This arm swings a tensioner's pulley 61.5° counter-clockwise about a fixed shaft; millimetres run towards the engine from the bolt head, angles counter-clockwise seen from the engine, arm at rest. It takes a bush (22 outside, 15 long) between plastic faces at 4 and 25, a bearing ring (32 bore, 39 outside, 5 to 16) 3.5 out at 242°, its pulley (59, mouth 51) ending at 20, and the 105 N end of a 33 coil of 2.6 wire lying on 17.6, 3.9 counter-clockwise of the 264.8° ray. A plate above 24.7 has a 12 stop at 81.8°, 27 to 29 out and down to 21, a hole for a 3.5 pin at 33 and 33.7° (arm turned 59.5°), and a setting mark at 43 and 41.2° (turned 37.4°); belt peaks reach 1,500 N at 120 °C, a freed arm snaps back with 1 J, 300,000 a year.

So many features in one piece, at this volume, call for a pressure die casting in A380, with the fits machined afterwards.

The hub is the tight spot. Between the 22 mm bore and the 32.03 mm seat its thin side is 1.5 mm. The thick side would be 8.5 mm, so three 4 mm cores, 12 mm deep, thin it, with ribs between them to keep the fits round. The ring is pressed against a shoulder, and four lugs staked from the hub's rim lock it.

Above the hub a 48 mm disc dips into the pulley's mouth and keeps dust off the bearing. A cup on it holds the coil around a central boss, and one flank of a channel catches the wire's end.

A low block meets the plate's stop at rest. Its root flares both ways to bear the snap-back. A wing clears the pulley by 0.6 mm, acts as the backstop, and carries the pin hole and a pointer.

The model, in FreeCAD:

```python
"""Arm."""

import FreeCAD as App
import Part
from FreeCAD import Vector
from math import asin, atan2, copysign, cos, degrees, radians, sin, sqrt, tan

ledge_z, floor_z, wing_z, arm_top = 19.2, 17.6, 20.6, 24
dome_top = 31.2
pulley_z = 1
eccentric, eccentric_a = 3.5, 242
pinned = 59.5
pulley_w = 19
seat_d = 32
inner_w = 11
inner_edges = (0.5, 0.4)
ball_z = pulley_z + pulley_w / 2
collar_t = 2.5
bush_d = 22
washer_t = 1.5
friction_t = 2.6
wave_h = 1.8
hub_z = collar_t + washer_t
sheet = 1.8
lug_a = 81.8
lug_w = 12
lug_z = 21
pin_r = 33
pin_a = 33.7
dome_z = dome_top - sheet
coil_r = 16.5
lower_flank_a = 266
flank_side = 1.65
draft_a, core_draft, edge_r, foot_r, root_r = 2, 3, 0.4, 0.5, 0.8
ledge_r, ledge_a, cup_r, channel_a, channel_edge = 24, (150, 326), 22.2, (265, 282), 0.3
room_r, boss_r, disc_z, shoulder_d = 18.9, 13.8, 16.2, 36.4
cores, core_r, core_d, core_depth = (-28, 0, 28), 15, 4, 12
stop_r, stop_span, stop_top = 31, 25, 22.7  # the plate's stop passes over this block while the plate, not yet lowered onto its seat, is turned to preload the spring
stop_foot, stop_knee_r, stop_blend = 55, 25, 4  # its root flares both ways, to bear an arm that snaps back from the pin
wing_r, wing_a, wing_root_r, wing_rise = 36.3, (-34.6, 8), 24.5, 5
pointer_r, pointer_a, pointer_base_a = 42.3, 3.8, -1.5
step_r, step_a, step_depth, step_run, wing_hole_d = 26.4, -62, 0.9, 1.2, 4.3
marks, mark_d, mark_depth = [(30.8, -0.5), (29.5, -14)], 5.3, 0.3
shoulder_z, boss_top = ball_z + inner_w / 2, dome_z - wave_h - friction_t
press_fit, lead_in = 0.03, 0.6  # the hub grows as much again in a hot engine
stakes, stake_span, stake_t, stake_cut = (-125, -65, 65, 125), 11, 0.3, 0.6  # lock the inner ring on the hub

up = Vector(0, 0, 1)


def polar(r, a, side=0):
    """The point r along the ray at a degrees, and side to the left of it."""
    c, s = cos(radians(a)), sin(radians(a))
    return Vector(r * c - side * s, r * s + side * c, 0)


pulley_at = polar(eccentric, eccentric_a)


def polygon(points):
    """The flat face with these corners."""
    return Part.Face(Part.makePolygon(points + points[:1]))


def ring(profile, at=Vector(), a=0, span=360):
    """The profile (r, z) turned about the upright axis at a point, from the ray at a degrees over the span."""
    return polygon([at + polar(r, a) + up * z for r, z in profile]).revolve(at, up, span)


def on_arc(p, q):
    """Whether p and q lie equally far from the pivot."""
    return abs(p.Length - q.Length) < 1e-6


def turned(first, last, centre):
    """The wall from one slanting line to the next, anticlockwise about the centre."""
    a, b = first[0] - centre, last[0] - centre
    angle = degrees(atan2(b.y, b.x) - atan2(a.y, a.x)) % 360
    return Part.makeLine(first[0], first[1]).revolve(centre, up, angle)


def drafted(corners, z0, z1, angle=draft_a):
    """The outline with corners (point, radius) raised from z0 to z1, narrowing by the draft angle.

    Two corners that lie equally far from the pivot are joined by an arc.
    """
    inset = (z1 - z0) * tan(radians(angle))
    rounds = []
    for (o, _), (p, radius), (q, _) in zip(corners[-1:] + corners[:-1], corners, corners[1:] + corners[:1]):
        # Inward normals of the sides that meet here; the turn is negative in a hollow corner
        m = p * (-1 / p.Length) if on_arc(o, p) else up.cross(p - o).normalize()
        n = p * (-1 / p.Length) if on_arc(p, q) else up.cross(q - p).normalize()
        turn = copysign(radius, m.cross(n).z)
        if on_arc(o, p) or on_arc(p, q):
            normal = n if on_arc(o, p) else m
            along = normal.cross(up)
            h = p.dot(normal) + turn
            centre = normal * h + along * copysign(sqrt((p.Length - turn) ** 2 - h ** 2), p.dot(along))
            inward = centre * (-1 / centre.Length)
            m, n = (inward, n) if on_arc(o, p) else (m, inward)
        else:
            centre = p + (m + n) * (turn / (1 + m.dot(n)))
        first, last = [(centre - v * turn + up * z0, centre - v * (turn - inset) + up * z1) for v in (m, n)]
        rounds.append((p, first, last, centre, turn))
    walls = []
    for (p, first, last, centre, turn), (q, following, _, _, _) in zip(rounds, rounds[1:] + rounds[:1]):
        walls.append(turned(first, last, centre) if turn > 0 else turned(last, first, centre))
        if on_arc(p, q):
            walls.append(turned(last, following, Vector()))
        else:
            walls.append(polygon([last[0], following[0], following[1], last[1]]))
    ends = []
    for z in (z0, z1):
        rim = [e for wall in walls for e in wall.Edges if all(abs(v.Z - z) < 1e-6 for v in e.Vertexes)]
        ends.append(Part.Face(Part.Wire(rim)))
    return Part.Solid(Part.Shell(walls + ends))


def flared(corners, z0, z1, angle=draft_a):
    """The polygon raised from z0 to z1, widening by the draft angle with sharp corners."""
    spread = (z1 - z0) * tan(radians(angle))
    lower = [p + up * z0 for p in corners]
    upper = []
    for o, p, q in zip(corners[-1:] + corners[:-1], corners, corners[1:] + corners[:1]):
        m, n = (p - o).normalize().cross(up), (q - p).normalize().cross(up)
        upper.append(p + (m + n) * (spread / (1 + m.dot(n))) + up * z1)
    walls = [list(wall) for wall in zip(lower, lower[1:] + lower[:1], upper[1:] + upper[:1], upper)]
    return Part.Solid(Part.Shell([polygon(points) for points in walls + [lower[::-1], upper]]))


def cone(at, r, z0, z1, angle):
    """A round pin of radius r at z0, narrowing by the angle up to z1."""
    return Part.makeCone(r, r - (z1 - z0) * tan(radians(angle)), z1 - z0, at + up * z0)


staked = True

cup_and_wing = [
    (polar(cup_r, wing_a[0]), 4), (polar(wing_r, wing_a[0]), 2), (polar(wing_r, pointer_base_a), 0.8),
    (polar(pointer_r, pointer_a), 0.8), (polar(wing_r + 1.5, wing_a[1]), 3), (polar(cup_r, wing_a[1]), 3)]
stop_side = lug_w / 2 - (lug_z - ledge_z) * tan(radians(draft_a))  # the drafted face meets the flank of the plate's stop
stop_a = lug_a + degrees(asin(stop_side / stop_r))
free_stop = [
    (Vector(), 1), (polar(room_r, lug_a), 1), (polar(stop_knee_r, lug_a, stop_side), stop_blend),
    (polar(stop_r, stop_a), 0.5), (polar(stop_r, stop_a + stop_span), 1), (polar(room_r, stop_a + stop_foot), 1)]
channel = [
    polar(coil_r + 1, lower_flank_a, flank_side), polar(cup_r + 0.1, lower_flank_a, flank_side), polar(cup_r + 0.2, channel_a[0]),
    polar(30, channel_a[0]), polar(30, channel_a[1]), polar(coil_r + 1, channel_a[1])]
pin_hole = cone(polar(pin_r, pin_a - pinned), wing_hole_d / 2, wing_z, arm_top + 1, -draft_a)

# Spring cup and wing with its pointer, on a ledge that is cut back to fit into the pulley
lowered = polygon([  # lowered corner of the wing
    polar(x, step_a, wing_r / 6) + up * z
    for x, z in [(step_r, arm_top), (step_r + step_run, arm_top - step_depth), (wing_r, arm_top - step_depth), (wing_r, arm_top)]
]).extrude(polar(0, step_a, 2 * wing_r / 3))
arm = drafted(cup_and_wing, ledge_z, arm_top).cut(lowered).cut(pin_hole)
arm = arm.makeFillet(edge_r, [e for e in arm.Edges if all(v.Z > stop_top for v in e.Vertexes)])
arm = arm.fuse(drafted(free_stop, ledge_z, stop_top)).removeSplitter()
# The stop's root on the cup wall
arm = arm.makeFillet(root_r, [
    e for e in arm.Edges
    if all(abs(v.X) < 20 and 10 < v.Y < cup_r + 0.3 and v.Z < stop_top + 0.1 for v in e.Vertexes)])
arm = arm.fuse(Part.makeCylinder(pointer_r + 2, ledge_z - disc_z, Vector(0, 0, disc_z)))
# The foot of cup, wing and stop on the ledge
reach = pointer_r + 1
arm = arm.makeFillet(foot_r, [
    e for e in arm.Edges
    if all(abs(v.X) < reach and abs(v.Y) < reach and abs(v.Z - ledge_z) < 0.1 for v in e.Vertexes)])

# All that lies under the wing, which thins toward its tip
under_wing = ring([
    (0, -10), (50, -10), (50, wing_z + (50 - wing_root_r) * tan(radians(wing_rise))), (wing_root_r, wing_z), (0, wing_z)])
# The part of the arm that dips into the pulley and covers the seal
disc = cone(pulley_at, ledge_r - (ledge_z - disc_z) * tan(radians(draft_a)), disc_z, arm_top, -draft_a)
arm = arm.cut(under_wing.cut(disc))
arm = arm.cut(ring(
    [(ledge_r + edge_r, ledge_z), (ledge_r, ledge_z + edge_r), (ledge_r - edge_r, ledge_z), (ledge_r, ledge_z - edge_r)],
    pulley_at, ledge_a[0], ledge_a[1] - ledge_a[0]))

# Spring room, channel for the lower tang, and the boss that guides the coil's first turns
lean = (boss_top - floor_z) * tan(radians(core_draft))
hollow = ring([(boss_r, floor_z), (room_r, floor_z), (room_r + lean, boss_top), (boss_r - lean, boss_top)])
hollow = hollow.makeFillet(root_r, [e for e in hollow.Edges if all(v.Z < floor_z + 0.1 for v in e.Vertexes)])
boss = Part.makeCylinder(boss_r + root_r, boss_top - floor_z, Vector(0, 0, floor_z))
arm = arm.fuse(boss).cut(hollow).cut(flared(channel, floor_z, arm_top + 1)).removeSplitter()
arm = arm.makeFillet(channel_edge, [
    e for e in arm.Edges if e.CenterOfMass.z > floor_z + 0.1 and e.CenterOfMass.y < -room_r - 1])

# Eccentric hub: shoulder, bearing seat, and cores in its thick side
r = (seat_d + press_fit) / 2
hub = ring([
    (0, hub_z), (r - lead_in * tan(radians(30)), hub_z), (r, hub_z + lead_in), (r, shoulder_z),
    (shoulder_d / 2, shoulder_z), (shoulder_d / 2 + disc_z - shoulder_z, disc_z), (0, disc_z)], pulley_at)
arm = arm.fuse(hub)
# Holes that thin the thick side of the hub; the ribs between them keep bore and seat round
for a in cores:
    core = cone(polar(core_r, eccentric_a + a), core_d / 2, hub_z, hub_z + core_depth, core_draft)
    top = [e for e in core.Edges if all(v.Z > hub_z + core_depth - 0.1 for v in e.Vertexes)]
    arm = arm.cut(core.makeFillet(root_r, top))
bush_bore = ring([
    (0, hub_z), (bush_d / 2 + lead_in * tan(radians(30)), hub_z), (bush_d / 2, hub_z + lead_in),
    (bush_d / 2, boss_top), (0, boss_top)])
arm = arm.cut(bush_bore)

# Four lugs are staked from the hub's rim into the chamfer of the inner ring
ring_z, edge, bore = shoulder_z - inner_w, inner_edges[0], seat_d / 2
for a in (eccentric_a + stake - stake_span / 2 for stake in stakes if staked):
    arm = arm.fuse(ring(
        [(bore, ring_z - stake_t), (bore + edge, ring_z - stake_t), (bore + edge, ring_z), (bore, ring_z + edge)],
        pulley_at, a, stake_span))
    low, high = 2 * hub_z - ring_z + stake_t, ring_z - stake_t
    arm = arm.cut(ring(
        [(r - stake_cut, low), (r + stake_cut, low), (r + stake_cut, high), (r - stake_cut, high)],
        pulley_at, a, stake_span))

# Die marks
for m in marks:
    arm = arm.cut(cone(polar(*m), mark_d / 2 - mark_depth * tan(radians(20)), arm_top - mark_depth, arm_top, -20))

result = arm.removeSplitter()
Part.show(result)
```
